This piece brings 63 A from a fixed strap to the foot of a fuse link, and follows links of different length. The datum is a horizontal line on the strap's rear face, against which it rests and rocks.
- The link's foot, 10 mm across, is centred 17.5 mm below the line and 0.5 mm forward of it.
- A coil spring, 8 mm outside and 5.6 inside, pushes forward 8.5 mm below the line with 55 N.
- With no link in, the point that meets the foot moves 1.8 mm further forward.
- The case has a channel 10.4 mm wide. At the line, pockets 3.6 mm high extend it to 19.4 mm; they run from 0.7 mm in front of the line to 2.7 behind.
- The spring's force must go into strap and link, not into the case.
- 100,000 a year.

I treat it as a small beam of silvered copper on two supports. The spring's 55 N splits into 27 N on the link and 28 N on the strap, so one spring loads both joints.

A 10 x 2 mm bar gives 20 mm², or 3.2 A/mm². The bending moment at the spring is 55 × 8.5 × 9 / 17.5 = 240 Nmm. Counting only the copper beside the spring's peg, that is about 64 MPa.

The die half-shears two round bosses, both 4.4 mm across. One stands 0.5 mm forward and meets the link's foot; the other stands 0.8 mm to the rear and centres the spring. At the rocking line, ears widen the bar to 15 mm. They hang in the pockets with 0.7 mm free in front and behind, so they locate the piece but carry none of the spring's force.

CAD program (build123d, mm):

```python
"""Foot contact. A bridge that the fuse spring presses on the line strap and on the fuse's foot."""

from build123d import *

STRAP_T = 2
STRAP_W = 10
WING_W = 15
PEG_D = 4.4
PEG_H = 0.8
PAD_H = 0.5
ROCK_ARM = 17.5
ROCK_SPRING = 8.5
ROCK_EAR = 3
ROCK_TOE = 4.5
CORNER_R = 0.6
CUT = Mode.SUBTRACT


def span(u0, u1, v0, v1, mode=Mode.ADD):
    """A rectangle by its four sides."""
    with Locations(((u0 + u1) / 2, (v0 + v1) / 2)):
        Rectangle(abs(u1 - u0), abs(v1 - v0), mode=mode)


def band(width, v0, v1, at=0, mode=Mode.ADD):
    """An upright rectangle by its width and ends."""
    span(at - width / 2, at + width / 2, v0, v1, mode)


def rod(d, y0, y1, z=0, mode=Mode.ADD):
    """A cylinder from front to back."""
    with Locations((0, (y0 + y1) / 2, z)):
        Cylinder(d / 2, y1 - y0, rotation=(90, 0, 0), mode=mode)


def round_corners(piece, thickness):
    """Rounds the corners of a stamped outline."""
    fillet([e for e in piece.edges().filter_by(GeomType.LINE) if abs(e.length - thickness) < 1e-4], CORNER_R)


with BuildPart() as contact:
    with BuildSketch(Plane.XZ):
        Rectangle(WING_W, ROCK_EAR)
        band(STRAP_W, -ROCK_ARM - ROCK_TOE, 0)
    extrude(amount=-STRAP_T)
    round_corners(contact, STRAP_T)
    rod(PEG_D, -PAD_H, 0, -ROCK_ARM)  # half-sheared pad for the fuse
    rod(PEG_D, STRAP_T - PAD_H, STRAP_T, -ROCK_ARM, CUT)
    rod(PEG_D, STRAP_T, STRAP_T + PEG_H, -ROCK_SPRING)  # half-sheared peg for the spring
    rod(PEG_D, 0, PEG_H, -ROCK_SPRING, CUT)

result = contact.part
```
